- A centrifuge's motor stands up through the floor of the spinning chamber. This part closes the gap between them, so that spilled blood can't run down to the electrics.
- Heights in mm from the bench; everything is round about one vertical axis.
- Motor: body 90 across, top face at 117.4; on it a fixed boss 40 across and 5 high, from which the shaft rises.
- Chamber floor: a steel neck 0.91 thick with a hole 112 across. Its upper face lies at 78 and is flat out to radius 63.6.
- The motor floats on soft mounts. An unbalanced load sways it 2.2 sideways before the drive is switched off; the chamber stands still.
- Turning parts start at height 123.9 above the boss. Tube sleeves that hang plumb come no closer than radius 68; pushed inward, they swing about 13.5° until they touch this part's wall.
- It is fitted from above, after motor and chamber, and wiped with 70% ethanol.
- 3,000 pieces a year.

One side of this seal moves with the motor and the other stands still, so it has to be soft. EPDM withstands the ethanol, and compression moulding gives the undercuts, which strip off the tool.

At the top, a 37.8 mm hole is stretched about 6% over the 40 mm boss and grips it. At the bottom, a groove takes the edge of the chamber's neck. The rubber in the hole is 0.4 mm oversize in radius. A ridge 3 mm wide springs through and holds from below, while a 7 mm lip lies on top, its edge moulded 0.4 mm low so that it presses on the steel.

Between the two grips runs a sloping wall 2.5 mm thick and about 35 mm high, which flexes when the motor sways and sheds liquid outward. Its inside widens from radius 47 to 53.9, so near the fixed neck the motor has almost 9 mm to move in.

The model, in CadQuery:

```python
"""Boot. Covers the motor; it is stretched over the motor's boss, and its lip is sprung down on the bowl's neck."""

from math import atan2, pi, tan
import cadquery as cq

BOWL_T = 0.91
BOWL_HOLE_R = 56
NECK_Z = 78
FOOT_H = 27
BASE_T = 2.66
BASE_Z0 = FOOT_H
BASE_Z1 = BASE_Z0 + BASE_T
MOUNT_H = 15
CRADLE_T = 4.76
CRADLE_Z0 = BASE_Z1 + MOUNT_H
MOTOR_D = 90
MOTOR_H = 68
MOTOR_BOSS = (40, 5)
MOTOR_Z0 = CRADLE_Z0 + CRADLE_T
MOTOR_Z1 = MOTOR_Z0 + MOTOR_H
BOOT_T = 2.5
BOOT_SQUEEZE = 0.4
BOOT_LIP = 7
BOOT_HOLE_R = 0.945 * MOTOR_BOSS[0] / 2

neck, under = BOWL_HOLE_R + BOOT_SQUEEZE - BOOT_T, NECK_Z - BOWL_T
shoulder = (MOTOR_D / 2 + 2, MOTOR_Z1 + 1.5)
knee = (neck, NECK_Z + 6)
slope = atan2(shoulder[1] - knee[1], knee[0] - shoulder[0])


def dome(shoulder, knee, radius):
    """A solid dome down to the boot's lower edge, rounded at its shoulder and knee."""
    bottom = under - BOOT_T
    return (
        cq.Workplane("XZ")
        .polyline([(0, bottom), (0, shoulder[1]), shoulder, knee, (knee[0], bottom)])
        .close()
        .revolve(360, (0, 0, 0), (0, 1, 0))
        .edges("%CIRCLE and (not <Z)")
        .fillet(radius)
    )


# An even wall: the outer corners lie on the mitres of the inner ones
outer = dome(
    (shoulder[0] + BOOT_T * tan(slope / 2), shoulder[1] + BOOT_T),
    (knee[0] + BOOT_T, knee[1] + BOOT_T * tan((pi / 2 - slope) / 2)),
    3 + BOOT_T,
)
boot = outer.cut(dome(shoulder, knee, 3)).faces(">Z").workplane().hole(2 * BOOT_HOLE_R)

# Rib under the bowl's edge
rib = (
    cq.Workplane("XZ")
    .moveTo(BOWL_HOLE_R, under - BOOT_T)
    .rect(3, BOOT_T, centered=False)
    .revolve(360, (0, 0, 0), (0, 1, 0))
)

# Lip on the bowl's neck
lip = (
    cq.Workplane("XZ", origin=(0, 0, NECK_Z))
    .polyline([
        (BOWL_HOLE_R, 0),
        (BOWL_HOLE_R + BOOT_LIP, -BOOT_SQUEEZE),
        (BOWL_HOLE_R + BOOT_LIP, 1),
        (BOWL_HOLE_R, BOOT_T),
    ])
    .close()
    .revolve(360, (0, 0, 0), (0, 1, 0))
)

result = boot.union(rib).union(lip)
```
